Provide the pivot for a small rocking brake in a toy's clockwork. All levels run along the pivot's axis from the midpoint between two steel plates, positive to the left.

- The plates' inner faces are at ±4.6 mm. They are 0.5 mm thick and have 1.28 mm holes.
- The brake piece is 1.2 mm thick with a plain 1.75 mm bore. It lies from −2.7 to −1.5, must stay square, and must not slip. It is fitted from the left end with a bench press.
- It rocks up to 10° each way, up to 57 times a second, driven by shocks from a wheel with at most 0.73 N mm.
- Free rocking matters, so it must not bind between the plates.
- Lightly oiled for life. Yearly quantity 30,000.

Fast rocking wears the pivots first, and the shocks work at the grip on the brake piece. I cold head the staff from 1.6 mm C10C wire and case-harden it.

Both ends are reduced to 1.2 mm, which gives 0.08 mm of play in the holes. The shoulders stand at ±4.5, so there is 0.1 mm of float at each plate and the staff cannot bind. The pivots reach ±5.4, past the plates' outer faces.

A collar, 2.6 mm across and 1 mm long, ends at −2.7. The brake piece is pressed against it, which sets its level and keeps it square.

Beside the collar is a 1.8 mm seat, knurled over the brake piece's thickness, with 0.05 mm of grip in the 1.75 mm bore. The seat runs on 0.3 mm past the brake piece. The rest of the staff stays at 1.6 mm, so the bore slides freely over it until it meets the seat.

The model, in CadQuery:

```python
"""Pallet staff."""

import cadquery as cq

STEEL = 0.5
FRAME_IN = 4.6
FRAME_OUT = FRAME_IN + STEEL
FLOAT = 0.1
SHAFT_END = FRAME_OUT + 0.3
ESCAPE_PINION_LEVELS = (-4.5, -2.4)
PIVOT_D, STAFF_D, ESCAPE_SEAT_D, SEAT_LEAD = 1.2, 1.6, 1.8, 0.3  # pivots, staff and seat; the seat stands this far out of the pallet, which is the brake piece
STAR_T = 0.6
PALLET_T = 1.2
PALLET_COLLAR_D, PALLET_COLLAR_H = 2.6, 1.0


def turned(*corners):
    """A solid of revolution about z through (radius, z) corners."""
    return cq.Workplane("XZ").polyline(corners).close().revolve(360, (0, 0, 0), (0, 1, 0))


def spindle(*steps):
    """Corners of a stepped shaft from (diameter, from, to), with a lead-in at each end."""
    line = [(d / 2, z) for d, low, high in steps for z in (low, high)]
    (r0, z0), *middle, (r1, z1) = line
    return [(0, z0), (r0 - 0.2, z0), (r0, z0 + 0.3), *middle, (r1, z1 - 0.3), (r1 - 0.2, z1), (0, z1)]


SHOULDER = FRAME_IN - FLOAT
PALLET_LEVEL = ESCAPE_PINION_LEVELS[1] + (STAR_T - PALLET_T) / 2


def pallet_staff_line():
    collar, seat = PALLET_LEVEL - PALLET_COLLAR_H, PALLET_LEVEL + PALLET_T + SEAT_LEAD
    return spindle(
        (PIVOT_D, -SHAFT_END, -SHOULDER),
        (STAFF_D, -SHOULDER, collar),
        (PALLET_COLLAR_D, collar, PALLET_LEVEL),
        (ESCAPE_SEAT_D, PALLET_LEVEL, seat),
        (STAFF_D, seat, SHOULDER),
        (PIVOT_D, SHOULDER, SHAFT_END),
    )


result = turned(*pallet_staff_line())
```
